Drivers read our wall charger's state from an upright light strip in its cover, 58 mm long and 2 mm wide. The lamps sit on a circuit board well behind it. Design the part that carries their light to the surface as one even line, and closes the slot it passes through in the sealed polycarbonate module.

Heights are from the board's front face, at the strip's middle. The module's wall runs from 11.7 to 14.2 mm, with a slot about 3.7 × 61.3 mm. The cover runs from 15.2 to 17.7 mm. Its slot is 2.5 × 59.5 mm outside and flares to about 4 × 61 mm inside. Both walls lean 8° back toward the top; the board is parallel to the building's wall. Leave 2 mm over the board for the lamps.

The cover is pushed on straight from the front, after this part is in place. It faces sun and rain at −30 to +50 °C. We build 100,000 chargers a year.

Separate lamps have to look like one line, so the guide is moulded in a diffusing grade of polycarbonate, in a polished tool. The grade must be UV-stabilised too: the outer end stands in the sun, where plain polycarbonate yellows. The same plastic as the module's wall also lets it be welded in, which closes the slot without a gasket.

It is an upright blade. The lower end is flat, parallel to the board and 2 mm above it. The outer end leans 8° and lies flush with the cover.

A flange 1.5 mm thick, 8.4 × 67 mm, rests against the inside of the module's wall. It overlaps the slot by over 2 mm all round for the weld. The blade is widest there, 3.4 mm, and narrows both ways, so the mould parts at the flange.

Half a millimetre beyond the module's wall it steps down to a 2 mm tongue, 58 mm long. The tongue has about 0.3 mm of room on each side at the surface, and the flared slot finds it as the cover goes on.

The part in build123d (millimetres):

```python
"""Light guide. X runs to the right, Y up, Z out from the building's wall: the board's front face lies at Z = 73.6, the strip's middle at X = 0, Y = 157."""

from build123d import *

WALL = 2.5
HEIGHT = 258
CREST = Vector(64, HEIGHT, 77)
NOSE = Vector(16.5, 50, 106.5)
LIGHT_Y, LIGHT_L, LIGHT_W, KEY_Y = 157, 58, 2, 195
MODULE_GAP = 1
GUIDE_W, GUIDE_L, GUIDE_Z = 3.4, 61, 75.6
FRONT = Plane((0, NOSE.Y, NOSE.Z), (1, 0, 0), Vector(1, 0, 0).cross(CREST - NOSE))
LIGHT_AXIS, KEY_AXIS = (Axis((0, y, 0), (0, 0, 1)) for y in (LIGHT_Y, KEY_Y))


def level(z):
    return Plane.XY.offset(z)


inside = FRONT.offset(-2 * WALL - MODULE_GAP)
slope = FRONT.z_dir.Z
with BuildPart() as guide:
    # a blade from the lamps through the cover's slot, widest at its flange
    with BuildSketch(level(GUIDE_Z)), Locations((0, LIGHT_Y)):
        SlotOverall(GUIDE_L - 0.5, GUIDE_W - 0.5, rotation=90)
    for plane, less in ((inside, 0), (FRONT.offset(-WALL - 0.5), 0.2)):
        with BuildSketch(plane.shift_origin(LIGHT_AXIS)):
            SlotOverall(GUIDE_L / slope - less, GUIDE_W - less, rotation=90)
    loft(ruled=True)
    with BuildSketch(inside.shift_origin(LIGHT_AXIS)):
        RectangleRounded(GUIDE_W + 5, GUIDE_L + 6, 3)
    extrude(amount=-1.5, dir=(0, 0, 1))
    for depth, less in ((WALL + 0.5, 0), (0, 0.1)):
        with BuildSketch(FRONT.offset(-depth).shift_origin(LIGHT_AXIS)):
            SlotOverall(LIGHT_L / slope - less, LIGHT_W - less, rotation=90)
    loft(ruled=True)

result = guide.part
```
